- Sets the distance between a motor's rear bearing and the hub of its holding brake, and so the brake's air gap.
- From the bearing's rear face: a 0.2 mm shim starts at 15.8 and the hub at 16. Other shims can be picked.
- Shaft: 9.97 diameter. The hub's key is fitted after this part and lies wholly behind it.
- Bearing inner ring: 15.1 outside.
- Around it stands the brake's fixed magnet body, bore 18. No flux may leak across to the shaft by this part.
- A shaft nut clamps the row with about 2500 N. It turns at 6000 rpm.
- 3000 a year.

A plain ring of non-magnetic 303 stainless, turned from bar. Ordinary steel here would offer the brake's magnets a path to the shaft and cost holding torque.

The length of 15.8 mm is the size that matters, since any error goes straight into the brake gap; the shim takes up what remains.

The outside is 14 mm. That bears on the bearing's inner ring only, clear of its seal, and leaves 2 mm to the magnet body. The bore is 10.1 mm, an easy slide on the shaft, and needs no keyway because the key goes in later. Both ends have 0.3 mm chamfers, which leave a face from 10.7 to 13.4 mm. The clamping stress there is 2500/51 = 49 MPa, so the ring will not settle and let the gap drift.

The model, in CadQuery:

```python
"""Brake spacer."""

import cadquery as cq

EDGE = 0.3  # broken edge
REAR_BEARING, REAR_BEARING_Z = (10, 26, 8, 15.1), 111
BRAKE_HUB_Z = 135
SHIM_T = 0.2  # picked to set the stroke
SPACER_D, SPACER_BORE = 14, 10.1

ABUTMENT_Z = REAR_BEARING_Z + REAR_BEARING[2]
BRAKE_SPACER_L = BRAKE_HUB_Z - SHIM_T - ABUTMENT_Z

result = (
    cq.Workplane("XY")
    .circle(SPACER_D / 2)
    .circle(SPACER_BORE / 2)
    .extrude(BRAKE_SPACER_L)
    .faces("<Z or >Z")
    .edges()
    .chamfer(EDGE)
)
```
